Each folding arm of a toy drone needs a tie that stops it from opening too far. When the arm folds, the tie has to slide out of the way into the body.

Datum: the centre of a swivel in the body; x outward, z up. The swivel is a 4 mm barrel with a slot 1.6 mm wide, in which the tie slides. With the arm open, the tie's outer pivot is at (65.5, -18.9), and the swivel must then hold the tie against pull. Folded, the pivot is at (24.2, -44.8). That pivot is a spigot 3.2 mm across, with 1.65 mm of height under a 4.5 mm washer head. The body's wall has a 2 mm slot for the tie, and inboard of the swivel there is 22 mm of free length.

Worst pull: 47 N, in a hard landing. Outdoors, dry, always in view. Yearly need: 200,000.

The pivots are 68.2 mm apart with the arm open and 50.9 mm folded, so about 17 mm must slide through the swivel. A plain round wire does that and passes the 2 mm slot.

I take 1.4 mm wire. One end is upset to a head 2.8 mm across, too wide for the swivel's 1.6 mm slot, which makes the stop. The other end is bent through 270° into an eye with 3.4 mm inside, free to turn on the 3.2 mm spigot.

The shank carries only 47/1.54 = 31 MPa. The eye decides the material: its centre lies 2.4 mm beside the shank, so the pull bends the wire with 113 N mm, or about 420 MPa. Soft stainless wire would open up there. Hard-drawn 301 holds, and needs no coating against rust; blackening is for looks.

CAD program (CadQuery, mm):

```python
"""Stay. Origin: in the swivel; x runs towards the eye, 18 degrees below level with the arm open, and y points up."""

import math
import cadquery as cq

STAY_Y = 20
STAY_EYE = cq.Vector(85.3, STAY_Y, 56.5)
SWIVEL = cq.Vector(19.8, STAY_Y, 75.4)
STAY_D = 1.4
STAY_BEND = 2.4
STAY_HOOK = 270
STAY_HEAD = (2.8, 0.9)
SWIVEL_D = 4

STAY_LENGTH = math.sqrt((STAY_EYE - SWIVEL).Length ** 2 - STAY_BEND ** 2)


def on_bend(degrees):
    """The point of the hook's centre line that lies so far round from its start."""
    a = math.radians(degrees - 90)
    return (STAY_LENGTH + STAY_BEND * math.cos(a), STAY_BEND + STAY_BEND * math.sin(a))


path = (
    cq.Workplane("XY")
    .moveTo(-SWIVEL_D / 2, 0)
    .lineTo(STAY_LENGTH, 0)
    .threePointArc(on_bend(STAY_HOOK / 2), on_bend(STAY_HOOK))
)
stay = cq.Workplane("YZ", origin=(-SWIVEL_D / 2, 0, 0)).circle(STAY_D / 2).sweep(path)

head_d, head_length = STAY_HEAD
head = cq.Workplane("YZ", origin=(-SWIVEL_D / 2, 0, 0)).circle(head_d / 2).extrude(-head_length)

result = stay.union(head)
```
